Our folding hexacopter needs the upper plate of its hub, 120 a year. Datum: hub centre, x along a fixed arm, mm. These points repeat in all four quadrants. M3-tapped posts and blocks meet it from below at (21, 36.4), (94.1, 27.2), (10.5, 55.2) and (25.5, 81.1). M3 clamp bolts pass at (60, 16) and (100, 16). A 5.96 lock shank at (30.6, 92) must stop its arm swinging about (21, 36.4), within hundredths. M3 items stand on top at (31, 17) and (39.9, 60.1).

Single M3 items stand at (35, 36), (-35, -36), (-79, ±9.5), (0, -81.5) and (0, -90.5). Arm parts move close beneath, so except at (31, 17) no screw head may project there. A key must reach (49.5, 48.8) in each quadrant. Folded harnesses need the space beyond |x| 90 with |y| over 37. Each arm pushes up with 231 N beside its shank.

The plate spreads four upward pushes of 231 N and locates four shanks, so I want a stiff, hard sheet: 7075, 2.5 mm thick, laser-cut. The lock openings are milled afterwards, because a few hundredths matter there.

Each is a slot 6 mm wide along the swing, which leaves 0.04 on the shank. Toward the pivot it is 6.8 long, so a small error in that distance can't jam the screw. Its edges have 0.3 chamfers.

Screws for the items on top are countersunk from below and end flush, so the arms pass. The four at (31, 17) have plain 3.4 holes. Windows at the sides let a key through to the pinch fastenings. More windows and a 40 mm centre hole take out weight, but I leave the sheet whole under the items at x -79 and at the -y end. The outline steps in at its four outer corners to let the folded harnesses by.

The model, in CadQuery:

```python
"""Top plate."""

import math
import cadquery as cq

FOLDING = (2, 3, 5, 6)
ARM_STEP = 60
TUBE_D = 25
ROOT_PIN_R = 60
CLEAR = {2.5: 2.9, 3: 3.4}
SINK_D = 6.72
TOP_T = 2.5
PLATE_QUARTER = [(107, 20), (80, 66), (54, 91), (40, 102), (27, 102), (21, 97)]
DECK_QUARTER = [PLATE_QUARTER[0], (100, 33), (86, 33), *PLATE_QUARTER[1:]]  # cut back under a folded arm's harness
PLATE_CORNER, CENTRE_HOLE_D, WINDOW_CORNER = 4, 40, 4
SIDE_WINDOW = [(43, 26), (63, 26), (64, 49), (53, 68), (42, 50)]
END_WINDOW = [(6, 60), (17, 87), (-17, 87), (-6, 60)]
ARM_WINDOW, ARM_WINDOW_R = (26, 16), (39, 80)  # over the fixed arms
SPACER_D = 6
CLAMP_R = (ROOT_PIN_R, 100)
CLAMP_BOLT_Y = 16
PIVOT_R, FOLD = 42, 55
STOP_FOLDED = 72  # stop post, along the tube from the pivot
BLOCK_Y = 18.5
BLOCK_SCREW_X = (11, 41)
COLLAR_R = 95
LOCK_Y = 19.5
LOCK_WELL = (6, 12)
LOCK_SLOT, LOCK_SLOT_EDGE = 6.8, 0.3  # in the top plate: close along the swing, long toward the pivot
POSTS = [(35, 36), (-35, -36)]
MAST_X = -79
MAST_SCREW_Y = 9.5
STACK = (31, 17)
HITCH_R = 72
HITCH_ASIDE = 4.5
LEAD_Y = -105
ANCHOR_BOLT_Y = (14.5, 23.5)


def corners(x, y):
    return [(x, y), (-x, y), (-x, -y), (x, -y)]


def four_quarters(quarter):
    upper = quarter + [(-x, y) for x, y in quarter[::-1]]
    return upper + [(-x, -y) for x, y in upper]


def arm(n):
    """Arm n's frame: x outward along the tube, from the hub's centre."""
    return cq.Location((0, 0, 0), (0, 0, 1), ARM_STEP * (n - 1))


def lock_side(n):
    """The side of folding arm n that faces the y axis."""
    return 1 if n in (2, 5) else -1


def spot(place, x=0, y=0):
    position = (place * cq.Location((x, y, 0))).toTuple()[0]
    return tuple(round(v, 3) for v in position[:2])


def pivot(n):
    return arm(n) * cq.Location((PIVOT_R, 0, 0))


def folded(n):
    """At the pivot, with x along the folded tube."""
    return pivot(n) * cq.Location((0, 0, 0), (0, 0, 1), -lock_side(n) * FOLD)


STOP_Y = (TUBE_D + SPACER_D) / 2
SPACERS = [p for n in FOLDING for p in (spot(pivot(n)), spot(folded(n), STOP_FOLDED, -lock_side(n) * STOP_Y))]
HUB_SCREWS = SPACERS + [spot(pivot(n), x, lock_side(n) * BLOCK_Y) for n in FOLDING for x in BLOCK_SCREW_X]
LOCKS = [spot(arm(n), COLLAR_R, lock_side(n) * LOCK_Y) for n in FOLDING]
HITCHES = [spot(arm(n), HITCH_R, -HITCH_ASIDE * lock_side(n)) for n in FOLDING]
CLAMP_BOLTS = [p for r in CLAMP_R for p in corners(r, CLAMP_BOLT_Y)]
MAST_SCREWS = [(MAST_X, MAST_SCREW_Y), (MAST_X, -MAST_SCREW_Y)]
ANCHOR_BOLTS = [(0, LEAD_Y + y) for y in ANCHOR_BOLT_Y]


def rounded_prism(points, corner):
    return cq.Workplane("XY").polyline(points).close().extrude(TOP_T).edges("|Z").fillet(corner)


def lock_slot_angle(n):
    """The direction of the lock screw's slot, away from its pivot."""
    return ARM_STEP * (n - 1) + lock_side(n) * math.degrees(math.atan2(LOCK_Y, COLLAR_R - PIVOT_R))


def on_lock_slot_rim(edge):
    c = edge.Center()
    on_face = abs(c.z - TOP_T / 2) > TOP_T / 4
    return on_face and any(math.dist((c.x, c.y), p) < LOCK_SLOT / 2 for p in LOCKS)


side_windows = (
    rounded_prism(SIDE_WINDOW, WINDOW_CORNER)
    .mirror("YZ", union=True)
    .mirror("XZ", union=True)
)
arm_windows = (
    cq.Workplane("XY")
    .pushPoints([(-ARM_WINDOW_R[0], 0), (ARM_WINDOW_R[0], 0), (ARM_WINDOW_R[1], 0)])
    .rect(*ARM_WINDOW)
    .extrude(TOP_T)
    .edges("|Z")
    .fillet(WINDOW_CORNER)
)

plate = (
    rounded_prism(four_quarters(DECK_QUARTER), PLATE_CORNER)
    .cut(cq.Workplane("XY").circle(CENTRE_HOLE_D / 2).extrude(TOP_T))
    .cut(side_windows)
    .cut(arm_windows)
    .cut(rounded_prism(END_WINDOW, WINDOW_CORNER))
)
plate = (
    plate.faces(">Z")
    .workplane(origin=(0, 0, 0))
    .pushPoints(HUB_SCREWS + CLAMP_BOLTS + corners(*STACK))
    .hole(CLEAR[3])
)

# countersunk from below, where the workplane's y is reversed
underside = cq.Workplane(cq.Plane(origin=(0, 0, 0), xDir=(1, 0, 0), normal=(0, 0, -1)))
plate = (
    plate.copyWorkplane(underside)
    .pushPoints([(x, -y) for x, y in POSTS + MAST_SCREWS + HITCHES + ANCHOR_BOLTS])
    .cskHole(CLEAR[3], SINK_D, 90)
)

for n, (x, y) in zip(FOLDING, LOCKS):
    slot = (
        cq.Workplane("XY", origin=(x, y, 0))
        .slot2D(LOCK_SLOT, LOCK_WELL[0], lock_slot_angle(n))
        .extrude(TOP_T)
    )
    plate = plate.cut(slot)
plate = plate.edges().filter(on_lock_slot_rim).chamfer(LOCK_SLOT_EDGE)

result = plate
```
